A small robot carries its battery on the chest, behind a cover that swings down. This part holds the pack, its plug and the cover's hinge. The datum is the chest frame's front face, on the middle line at shoulder height.

- Frame: 1.21 mm sheet, with M2 threads 27 mm either side, 6 and 27 mm below.
- A lead slot in the sheet, 13.4 × 8.4 mm, 20 mm to the robot's right and 17 mm below. No lead may touch its edge.
- Pack: 58 × 19 × 31 mm, 75 g; it may swell slightly. It is removed by hand.
- Foam pad above the pack: 40 × 7 × 3 mm, self-adhesive.
- Connector pair: 20.6 × 10.2 × 5.2 mm. Two 1.8 mm power leads run from it through the slot.
- Hinge: 2 × 6 mm steel pins, grooved over half their length, axis 4.5 mm ahead and 43.7 mm below. The cover's eyes begin 21.3 mm either side.
- Over the pack, the closed cover's inside is 22.7 mm ahead.
- 1,000 a year.

Depth is short. Pads of 1.1 mm, a 1.5 mm back wall and the 19 mm pack come to 21.6 mm, which leaves about 1 mm behind the closed cover.

The pocket is an open tray 60 mm wide and 33 mm high, so a swollen pack still comes out. The foam pad under its roof takes up the 2 mm left above the pack. The tray is only 10.6 mm deep. More than 8 mm of the pack stands proud for the fingers, and the cover keeps it in.

The connector lies on the tray's roof under a small shelf. Two lugs below carry the hinge. Their bores are 1.96 mm, so the pins' grooved halves press in and stay, while the cover's eyes turn on the smooth halves.

A collar reaches through the frame's slot and lines it, so the leads bear on plastic. A cut in the back of the tray leads them down to it.

All this in one piece asks for moulding. ABS suits the light load. The mould opens to the front, with slides for the pin bores.

CAD program (build123d, mm):

```python
"""Battery holder. It also carries the chest cover's hinge and the battery's connector.
The origin lies at shoulder height on the middle line, 15.01 mm behind the chest frame's front face; x points to the robot's left, y to its back, z up."""

import math
from build123d import *

SHEET = 1.21  # anodised 5052 sheet, bent at a radius of one thickness
DRAFT, PIN_DRAFT = 0.7, 0.55
CLEAR = 2.2
HEAD_ROOM = 4.4  # counterbore for a 2 mm low head
CASE_W = 10.5
SKIRT = 3.3
FRONT = -CASE_W - SKIRT
FRAME_HOLES = [(x, z) for x in (-27, 27) for z in (-6, -27)]
LEAD_SLOT, LEAD_SLOTS, LEAD_LIP = (13.4, 8.4), [(-20, -17), (20, -17)], 1.3
STAND_OFF, WALL = 1.1, 1.5
CHEST_PIN = (-19.5, -43.7)
CHEST_PIN_SEAT = 1.96
HINGE_X = (17.5, 21)
EYE_R = 2.4
BATTERY_SIZE, BATTERY_Z = (58, 19, 31), -31
POCKET_W = BATTERY_SIZE[0] + 2
POCKET_TOP = BATTERY_Z + BATTERY_SIZE[2] + 2.1
HOLDER_BACK, HOLDER_RIM, HOLDER_TOP = FRONT - SHEET - STAND_OFF, -28.2, POCKET_TOP + WALL
CONNECTOR_SIZE = (20.6, 10.2, 5.2)
CUT, KEEP = Mode.SUBTRACT, Mode.INTERSECT


def xz(y):
    """Sketch in x and z; it extrudes toward -y."""
    return Plane.XZ.offset(-y)


def yz(x):
    return Plane.YZ.offset(x)


def rect(plane, x0, x1, y0, y1, r=0):
    with BuildSketch(plane) as sketch:
        with Locations(((x0 + x1) / 2, (y0 + y1) / 2)):
            RectangleRounded(abs(x1 - x0), abs(y1 - y0), r) if r else Rectangle(abs(x1 - x0), abs(y1 - y0))
    return sketch.sketch


def rects(plane, w, h, centres, r=0):
    with BuildSketch(plane) as sketch:
        with Locations(*centres):
            RectangleRounded(w, h, r) if r else Rectangle(w, h)
    return sketch.sketch


def discs(plane, d, centres=((0, 0),)):
    with BuildSketch(plane) as sketch:
        with Locations(*centres):
            Circle(d / 2)
    return sketch.sketch


def outline(plane, corners):
    """A polygon of corners (x, y) or (x, y, radius)."""
    points, runs = [Vector(c[:2]) for c in corners], []
    for k, (corner, p) in enumerate(zip(corners, points)):
        a, b = (points[k - 1] - p).normalized(), (points[(k + 1) % len(points)] - p).normalized()
        r, half = corner[2] if len(corner) > 2 else 0, math.acos(max(-1, min(1, a.dot(b)))) / 2
        runs.append([p + a * (r / math.tan(half)), p + (a + b).normalized() * (r / math.sin(half) - r), p + b * (r / math.tan(half))] if r else [p])
    return region(plane, runs)


def region(plane, runs):
    """The sketch inside a row of points and three-point arcs, joined by lines."""
    edges = []
    for before, run in zip(runs[-1:] + runs, runs):
        if math.dist(tuple(before[-1]), tuple(run[0])) > 1e-6:
            edges.append(Edge.make_line(before[-1], run[0]))
        if len(run) == 3:
            edges.append(Edge.make_three_point_arc(*run))
    with BuildSketch(plane) as sketch:
        add(Face(Wire(edges)))
    return sketch.sketch


def stand_offs(y, way):
    """Adds four pads that seat on a body frame, and their counterbored holes."""
    extrude(discs(xz(y), 7, FRAME_HOLES), -way * (STAND_OFF + 0.5))
    extrude(discs(xz(y + way * WALL), HEAD_ROOM, FRAME_HOLES), -way * 2, mode=CUT)
    extrude(discs(xz(y), CLEAR, FRAME_HOLES), -way * 3, mode=CUT)


def lead_lips(y, way, wall, slots):
    """Adds lips that line a body frame's slots, so that no lead bears on the sheet's edge, and cuts the way through them"""
    (w, h), length = LEAD_SLOT, STAND_OFF + SHEET + 0.3
    extrude(rects(xz(y), w - 0.4, h - 0.4, slots, 1.8), way * length)
    extrude(rects(xz(y + way * wall), w - 0.4 - 2 * LEAD_LIP, h - 0.4 - 2 * LEAD_LIP, slots, 0.5), way * (length + wall), mode=CUT)


w, foot, depth = POCKET_W / 2, BATTERY_Z - 0.15, HOLDER_BACK - HOLDER_RIM
(y, z), (slot_x, slot_z), shelf = CHEST_PIN, LEAD_SLOTS[0], HOLDER_TOP + CONNECTOR_SIZE[2] + 0.25
lug = [(HOLDER_RIM, foot), (HOLDER_RIM, z - EYE_R), (y + EYE_R, z - EYE_R + 0.15, EYE_R - 0.1), (y + EYE_R, foot)]
with BuildPart() as holder:
    for s in (-1, 1):
        extrude(rect(xz(HOLDER_RIM), s * HINGE_X[0], s * HINGE_X[1], z - 2 * EYE_R, foot), -depth, taper=PIN_DRAFT)
    extrude(outline(yz(0), lug), HINGE_X[1], both=True, mode=KEEP)
    extrude(rect(xz(HOLDER_RIM), -w - WALL, w + WALL, foot - WALL, HOLDER_TOP, 2), -depth, taper=DRAFT)
    extrude(rect(xz(HOLDER_RIM), -9, -1, POCKET_TOP, shelf + WALL), -depth, taper=DRAFT)  # the connector lies under this shelf
    extrude(rect(xz(HOLDER_RIM), -9.5, -0.5, HOLDER_TOP - 0.15, shelf), WALL - depth, taper=DRAFT, mode=CUT)
    extrude(rect(xz(HOLDER_RIM), -w, w, foot, POCKET_TOP, 0.6), WALL - depth, taper=DRAFT, mode=CUT)
    extrude(discs(yz(0), CHEST_PIN_SEAT, [CHEST_PIN]), HINGE_X[1], both=True, mode=CUT)
    stand_offs(FRONT - SHEET, -1)
    lead_lips(HOLDER_BACK, -1, WALL, LEAD_SLOTS[:1])
    extrude(rect(xz(FRONT - SHEET), slot_x - 2.6, slot_x + 2.6, slot_z, HOLDER_TOP + 1), STAND_OFF + WALL + 1.2, mode=CUT)  # the power leads run down here

result = holder.part
```
